Design the piston for a small, slow air cylinder that must start without a jerk.

- Bore 10 H8, 4 bar at most. A floor with a central 6 mm air hole ends the stroke.
- It carries a PTFE slide ring, 9 x 10 x 2.3, over an O-ring of 6.5 x 1.5. The ring must go on unstretched. A separate 1.5 mm disc on top closes its groove.
- It carries a guide strip 3 mm wide, for a groove floor of 8.5.
- The rod's end passes through that disc. Below the rod's shoulder it has a 4.48 mm pilot 3.3 long, then M4 down to 9 mm. No air may pass along it.
- A rubber bumper, 8.2 x 1 with a 5.75 hole, stays on the underside. Air must get past it from the floor's hole.
- Only the underside can be reached to hold the piston while the rod is screwed in.
- At most 14 mm long; 120 a year.

Free-cutting brass suits a small part with many turned features, and it does not rust in damp air. Outside, seal seat, pilot and thread are cut in one holding, so they share an axis.

The body is 9.8 mm across, so the guide strip touches the bore and the brass does not. The seal's groove is open at the top: ring and O-ring drop on, and the disc closes it. Its 6.5 mm floor squeezes the O-ring by 17%. A 4.5 mm pilot hole, 2.2 deep, centres the piston, since a thread alone would not.

The M4 hole is blind, which leaves no path for air. Below, a barb that widens from 5.8 to 6.3 mm holds the bumper. A slot 1.5 mm wide runs across barb and underside. It takes a screwdriver, and it leads air over the resting bumper to the whole piston face.

CAD program (CadQuery, mm):

```python
"""Piston. It screws onto the rod with locking compound; the thread is blind, so no air gets through."""

import math
import cadquery as cq

BREAK = 0.3
PITCH = {3: 0.5, 4: 0.7, 5: 0.8}  # ISO metric coarse threads
SEAL_ROOM = 2.4
SEAL_RING_D = 6.5
SPIGOT_ROOT_D, SPIGOT_D, SPIGOT_H = 5.8, 6.3, 0.7  # a barb that keeps the lower bumper on
PISTON_D, PISTON_L = 9.8, 12.5
PISTON_SEAL_Z = PISTON_L - SEAL_ROOM  # one ring seals both ways
PISTON_SLOT_W, PISTON_SLOT_H = 1.5, 0.8  # takes a screwdriver, and lets the air past the resting bumper
STRIP_GROOVE_D = 8.5
STRIP_GROOVE_W = 3.15
STRIP_Z = 2
PILOT_D = 4.5
PILOT_DEPTH = 2.2
PISTON_TAP = (8.7, 10)


def groove(d, z, width):
    """An outside groove, down to diameter d, from z up."""
    return cq.Workplane("XY", origin=(0, 0, z)).circle(d).circle(d / 2).extrude(width)


def tapped(m, depths):
    """A blind tapped hole from the origin, going down the z axis."""
    thread, drilled = depths
    core = m - PITCH[m]
    tip = core / 2 / math.tan(math.radians(70))
    return (
        cq.Workplane("XZ")
        .polyline([
            (0, 0),
            (m / 2, 0),
            (m / 2, -thread),
            (core / 2, -thread),
            (core / 2, -drilled),
            (0, -drilled - tip),
        ])
        .close()
        .revolve(360, (0, 0, 0), (0, 1, 0))
    )


spigot = (
    cq.Workplane("XZ")
    .polyline([(0, -SPIGOT_H), (SPIGOT_D / 2, -SPIGOT_H), (SPIGOT_ROOT_D / 2, 0), (0, 0)])
    .close()
    .revolve(360, (0, 0, 0), (0, 1, 0))
)
pilot = cq.Workplane("XY", origin=(0, 0, PISTON_L)).circle(PILOT_D / 2).extrude(-PILOT_DEPTH)
slot = cq.Workplane("XY", origin=(0, 0, -SPIGOT_H)).box(
    2 * PISTON_D, PISTON_SLOT_W, SPIGOT_H + PISTON_SLOT_H, centered=(True, True, False)
)

piston = (
    cq.Workplane("XY")
    .circle(PISTON_D / 2)
    .extrude(PISTON_L)
    .faces("<Z")
    .edges()
    .chamfer(BREAK)
    .union(spigot)
    .cut(groove(SEAL_RING_D, PISTON_SEAL_Z, SEAL_ROOM))
    .cut(groove(STRIP_GROOVE_D, STRIP_Z, STRIP_GROOVE_W))
    .cut(tapped(4, PISTON_TAP).translate((0, 0, PISTON_L)))
    .cut(pilot)
    .faces(">Z")
    .edges()
    .chamfer(BREAK)
    .cut(slot)
)

result = piston
```
